We need the pin that joins a gas-loaded cylinder's rod to a robot's link arm, 400 a year. The cylinder takes weight off the shoulder drive and pulls with up to 33 kN, square to the pin, while its eye swings with every move.

Take the link arm's inner milled face as zero, outward positive. Behind it is a 40 mm bore, 24 mm deep, with an M16 thread beyond its floor. A loose spacer ring lies from 0 to 19 mm. The eye's bearing has a 40 mm bore and lies from 19 to 47. An outer lug, with a 52 mm bore, stands from 61 to 86.

The bearing's inner ring must be clamped so that it can't turn on the pin. The pin goes in from outside, and must come out again for service.

Both supports get used. Held at the inner bore alone, the pin would see 33 kN × 45 mm = 1.5 kN m. With the outer lug as well, bending falls to about 0.7 kN m. On a 40 mm section with a 17 mm hole that is about 116 MPa, well within heat-treated 42CrMo4.

It is turned from bar in two steps. The 39.96 mm shank slips through bearing and spacer into the inner bore. The 51.96 mm head fills the outer lug and ends 6 mm proud of it.

The shoulder between them sits at 47 mm, on the bearing's inner ring. An M16 screw through the middle draws the pin in. The shank stops 0.5 mm short of the bore's floor, so the screw's force goes through ring and spacer instead of into the floor. For service, the link arm is propped and the cylinder's pressure let off before the screw comes out, because the cylinder pulls with at least 24 kN wherever the arm stands. Then the pin slides free.

The model, in CadQuery:

```python
"""Balancer pin."""

import cadquery as cq

LEAD_IN = 0.5
PLAY = 0.04

PIN_D = 40
PIN_OUT = 92
PIN_SEAT = 24  # the rod's pin is held at both ends
HEAD_D = 52
SHOULDER = 47
BORE_D = 17

low = 0.5 - PIN_SEAT

pin = (
    cq.Workplane("XY", origin=(0, 0, low))
    .circle((PIN_D - PLAY) / 2)
    .extrude(SHOULDER - low)
    .faces(">Z")
    .workplane()
    .circle((HEAD_D - PLAY) / 2)
    .extrude(PIN_OUT - SHOULDER)
    .faces(">Z")
    .workplane()
    .hole(BORE_D)
)

# a chamfer on each outer corner, but not in the corner under the head
result = (
    pin.edges("%CIRCLE")
    .filter(lambda e: abs(e.Center().z - SHOULDER) > 0.01 or e.radius() > PIN_D / 2)
    .chamfer(LEAD_IN)
)
```
